Design the hooked lever that clamps a 9.8 kg switch box to an overhead duct: four share the weight at 24 N each, or two carry 48 N each if the duct is uneven. Above and below are meant as the unit is drawn, with the box on top of the duct; in use it hangs the other way up. From the axis of its 4 mm pin, a 3 mm thick leg has its outer face 2 mm inboard, two slots of 4.5 x 10 mm level with the pin and on 24 mm centres, and an 18 mm wide window from 18.5 to 33.5 mm below; the duct's side lies 7.5 mm inboard and its lip's underside 26.5 mm below. An M6 shoulder screw with 11 mm of thread bears on the leg 14 mm above the pin, a 7.5 mm spring, 8 mm long when fitted, pushes the hook out 11 mm below it, and after 18 degrees of release the hook must lie within the leg's thickness; indoor use, 8,000 a year.

At 8,000 a year the dog is stamped and bent from 3 mm S235 plate, then drilled and tapped.

Two cheeks with eyes of 5 mm radius turn on the pin. They enter the leg's slots, which stop the dog sliding sideways. The hook reaches 13.5 mm inboard of the pin, so 6 mm of it lies under the lip. It is 15 mm wide, the flat that remains between the cheeks' bends: 21 - 2 x 3 mm.

The lip presses about 18 mm from the middle of the web. With 48 N that gives 48 x 18 / 22.5 mm3 = 38 MPa, far below the steel's 235 MPa.

The web's outer face stands 11 mm from the leg, equal to the screw's thread. The shoulder therefore seats just as the hook reaches the lip, and further torque no longer bends the hook. The M6 thread is cut straight into the plate. That gives only three turns, and a screw backed out too far comes free.

The model, in CadQuery:

```python
"""Clamp dog. About its pin. The screw pushes the top out, and the hook swings in under the duct's flange; open, it lies within the leg."""

from math import radians, tan
import cadquery as cq

GUIDE_W = 38
DOG_PIN = 4
DOG_T = 3
CLAMP_THREAD = 11
DOG_LEG = -DOG_PIN / 2
DOG_EYE = 5
DOG_CHEEK = 12
DOG_SCREW = 14
DOG_WEB = DOG_LEG + CLAMP_THREAD - DOG_T

web, root = DOG_WEB + DOG_T / 2, DOG_WEB - DOG_T - 0.3
half = DOG_T / 2

# Cheeks: a U of sheet, cut to the outline of the eye
inside = (
    cq.Workplane("XY", origin=(-7, 0, 0))
    .box(DOG_WEB + 7, 2 * DOG_CHEEK - DOG_T, GUIDE_W, centered=(False, True, True))
    .edges("|Z and >X")
    .fillet(DOG_T)
)
outline = (
    cq.Workplane("XZ")
    .moveTo(0, -DOG_EYE)
    .lineTo(20, -DOG_EYE)
    .lineTo(20, 12)
    .lineTo(root, 12)
    .lineTo(0, DOG_EYE)
    .threePointArc((-DOG_EYE, 0), (0, -DOG_EYE))
    .close()
    .extrude(15, both=True)
)
cheeks = (
    cq.Workplane("XY", origin=(-7, 0, 0))
    .box(DOG_WEB + DOG_T + 7, 2 * DOG_CHEEK + DOG_T, GUIDE_W, centered=(False, True, True))
    .edges("|Z and >X")
    .fillet(2 * DOG_T)
    .cut(inside)
    .intersect(outline)
)

# Web and hook: a strip with two bends of 45 degrees
miter = half * tan(radians(45 / 2))
outer = [(web + half, -19 - miter), (web - 9 + miter, -28 - half)]
inner = [(web - 9 - miter, -28 + half), (web - half, -19 + miter)]


def corners(points):
    """Selector of the edges along Y through two points of the XZ plane."""
    first, second = [cq.selectors.NearestToPointSelector((x, 0, z)) for x, z in points]
    return first + second


hook = (
    cq.Workplane("XZ")
    .polyline(
        [(web + half, 22), *outer, (-13.5, -28 - half), (-13.5, -28 + half), *inner, (web - half, 22)]
    )
    .close()
    .extrude(DOG_CHEEK - 1.5 * DOG_T, both=True)
    .edges(corners(outer))
    .fillet(2 * DOG_T)
    .edges(corners(inner))
    .fillet(DOG_T)
)

pin = cq.Workplane("XZ").circle((DOG_PIN + 0.2) / 2).extrude(15, both=True)
screw = (
    cq.Workplane("YZ", origin=(web + DOG_T, 0, 0))
    .center(0, DOG_SCREW)
    .circle(6 / 2)
    .extrude(-2 * DOG_T)
)

result = cheeks.union(hook).cut(pin).cut(screw)
```
